Each of the twelve places in a centrifuge's rotor dish takes a loose sleeve that carries one sample tube. Measure along the sleeve from its seat, a 90 degree countersink, 24.5 mm across at the datum. Below it a 23.5 mm hole guides the sleeve for 5 to 12 mm, depending on the side. The seat's centre is 56.6 mm from the rotor's axis, and the sleeve leans 40 degrees from vertical, closed end outward; the chamber's wall is 128 mm from that axis. Tubes measure 16 × 100 mm, or up to 18.5 × 113 mm. They stand on a round-bottomed rubber cushion 4 mm thick, with their ends 80 mm below the seat. The largest, filled with 20 mL, weighs about 30 g; at 4,000 rpm it pulls outward with 0.030 kg × 419² × 0.076 m = 400 N. Sleeves lift out by hand and go through steam at 121 °C. 48,000 a year.

Steam at 121 °C and 48,000 pieces a year point to moulded polypropylene. The sleeve is 90 mm long, which puts the tube's end at the wanted depth and the sleeve's own end 115 mm from the rotor's axis, 13 mm from the wall.

It hangs by its collar, whose cone bears all round in the countersink. Of the 400 N, 257 N pull along the sleeve (sin 40°) and 306 N bend it (cos 40°). Bending is greatest at the neck, so the wall grows from 1.2 mm at the closed end to 2.2 mm there. The neck is 23.3 mm across, 0.2 mm under the hole, and straight to 12 mm below the seat, about as far as the hole guides it.

The bore is 18.6 mm at the end and has only 0.1 degree of draft, on a polished core. One degree would take 1 mm off the neck's wall.

I estimate 20 MPa in the neck, with the sleeve's own pull counted, against a yield of about 33. Creep and repeated steam cycles are still to be tested.

CAD program (OpenSCAD, mm):

```openscad
// Sleeve.

$fn = 96;

HOLE_D = 23.5;
SEAT_D = 24.5;
SLEEVE_D = 21;  // outside, at the round end
SLEEVE_BORE = 18.6;  // at the round end; takes tubes to 18.5 x 113
SLEEVE_DRAFT = 0.1;
SLEEVE_L = 90;
COLLAR_D = 25;
COLLAR_H = 4.5;
SLEEVE_NECK = 12;  // the wall is thickest at the neck, which bears the bending at speed
SLEEVE_PLAY = 0.2;
ROUND_Z = COLLAR_H - SLEEVE_L + SLEEVE_D / 2;  // centre of a sleeve's round end, from its seat

r = SLEEVE_D / 2;
neck = (HOLE_D - SLEEVE_PLAY) / 2;
bore = SLEEVE_BORE / 2;
flare = -ROUND_Z * tan(SLEEVE_DRAFT);

// quarter arc of the round end, between the angles from and to
function round_end(radius, from, to) =
    let (steps = $fn / 4)
    [for (i = [0 : steps])
        let (a = from + (to - from) * i / steps)
        [radius * cos(a), ROUND_Z + radius * sin(a)]];

module sleeve() {
    rotate_extrude()
        polygon(concat(
            [
                [bore + flare, COLLAR_H - 1],
                [bore + flare + 0.8, COLLAR_H],
                [COLLAR_D / 2 - 0.1, COLLAR_H],
                [COLLAR_D / 2, (COLLAR_D - SEAT_D) / 2],
                [neck, neck - SEAT_D / 2],
                [neck, -SLEEVE_NECK]
            ],
            round_end(r, 0, -90),
            round_end(bore, -90, 0)
        ));
}

sleeve();
```
